- Drive wheel body of an 8 kg robotic mower; it carries a soft tyre.
- Datum: middle of the tread on the axle line, z outward.
- Spindle: 12 mm with two flats 9 mm apart from z = 0 to 13.8. Its shoulder stops the wheel at z = 0. An M8 nut and a 16 mm washer press from outside.
- Tyre: 40 mm wide, 205 mm over its lugs and 193 mm between them, bonded on.
- Decorative cover: four tabs 10 mm wide at 90°, which rest at z = 14 and hook outward behind z = 10 at radius 35.
- A fixed axle housing, 35 mm across, reaches in from behind to z = -1.5.
- Torque 2.5 N m, 5 N m peak. Shock load 235 N at the tread.
- Wet grass, grit and sun.
- 200,000 a year.

Torque enters through a small plastic bore, so I check that first. At 5 N m the two flats press with about 5000 / 5.3 = 940 N each, on half their width. That is 17 MPa on average and 34 MPa at the edge, which glass-filled polypropylene carries. It is also cheap, unharmed by water, and bonds to a TPE tyre moulded over it.

The body is a dish, open towards the mower, with rim and web 4 mm thick. The rim is 185 mm across, leaving 4 mm of tyre under the tread. The hub is 19.4 mm across and 14 mm deep, so the washer meets plastic before the spindle's flats end.

Eight ribs of 2.8 mm join hub and rim, and eight short ones stiffen the outer part from a ring at radius 57. The long ribs stand 22.5° off the four slots for the cover's tabs. The long ones are cut back near the middle to clear the axle housing.

The part in FreeCAD (millimetres):

```python
"""Wheel."""

import math
import FreeCAD as App
import Part
from FreeCAD import Vector

TYRE_W = 40
RIM_R, WHEEL_WALL, WEB_Z, WHEEL_FACE = 92.5, 4, 14, 17
TAB_R = 35
TAB_W = 10
SPINDLE_D = 12
FLATS = 9
ORIGIN, UP = Vector(0, 0, 0), Vector(0, 0, 1)


def turned(profile):
    """A profile of corners (r, z) revolved about the Z axis."""
    points = [Vector(r, 0, z) for r, z in profile]
    return Part.Face(Part.makePolygon(points + points[:1])).revolve(ORIGIN, UP, 360)


def rib(x0, x1, start, end, t, draft=0.5):
    """A wall along X from x0 to x1, t thick at its start, narrowing by the draft."""
    sections = []
    for z, inset in ((start, 0), (end, abs(end - start) * math.tan(math.radians(draft)))):
        a, b, y = x0 + inset, x1 - inset, t / 2 - inset
        sections.append(Part.makePolygon([Vector(a, -y, z), Vector(b, -y, z), Vector(b, y, z), Vector(a, y, z), Vector(a, -y, z)]))
    return Part.makeLoft(sections, True, True)


def pattern(shape, count, first=0):
    return [shape.rotated(ORIGIN, UP, first + 360 * k / count) for k in range(count)]


def wheel_body(depth):
    """The wheel's rim and web as a solid, depth under their outer skin."""
    rim, face = RIM_R - depth, WHEEL_FACE - depth
    body = turned([(0, -TYRE_W / 2 - depth), (rim, -TYRE_W / 2 - depth), (rim - 0.35, face), (76, face), (56, WEB_Z - depth), (0, WEB_Z - depth)])
    shoulder = [e for e in body.Edges if isinstance(e.Curve, Part.Circle) and abs(e.Curve.Radius - (rim - 0.35)) < 1e-4]
    return body.makeFillet(4.5 - depth, shoulder)


def make_wheel():
    under = WEB_Z - WHEEL_WALL

    long_rib = rib(8, RIM_R - 2, WHEEL_FACE, -TYRE_W / 2 + 2, 2.8)
    short_rib = rib(57, RIM_R - 2, WHEEL_FACE, -TYRE_W / 2 + 2, 2.8)
    ribs = turned([(55.6, WHEEL_FACE), (58.4, WHEEL_FACE), (58.1, -12), (55.9, -12)])
    ribs = ribs.multiFuse(pattern(long_rib, 8, 22.5) + pattern(short_rib, 8))
    ribs = ribs.cut(turned([(0, 0.5), (22, 0.5), (80, -TYRE_W / 2 + 1), (0, -TYRE_W / 2)]))
    ribs = ribs.common(wheel_body(WHEEL_WALL / 2))

    wheel = wheel_body(0).cut(wheel_body(WHEEL_WALL))
    hub_h = WEB_Z - 1
    hub = Part.makeCone(19.4 / 2, 19.4 / 2 - hub_h * math.tan(math.radians(0.5)), hub_h, Vector(0, 0, hub_h), Vector(0, 0, -1))
    wheel = wheel.multiFuse([ribs, hub]).removeSplitter()  # ribs and hub

    bore = Part.makeCylinder((SPINDLE_D + 0.1) / 2, WEB_Z + 2, Vector(0, 0, -1))
    bore = bore.common(Part.makeBox(20, FLATS + 0.1, WEB_Z + 2, Vector(-10, -(FLATS + 0.1) / 2, -1)))
    wheel = wheel.cut(bore)

    slot = Part.makeBox(3.8, TAB_W + 0.6, WHEEL_WALL + 2, Vector(TAB_R - 3.8, -TAB_W / 2 - 0.3, under - 1))
    for s in pattern(slot, 4):
        wheel = wheel.cut(s)
    return wheel.removeSplitter()


result = make_wheel()
Part.show(result)
```
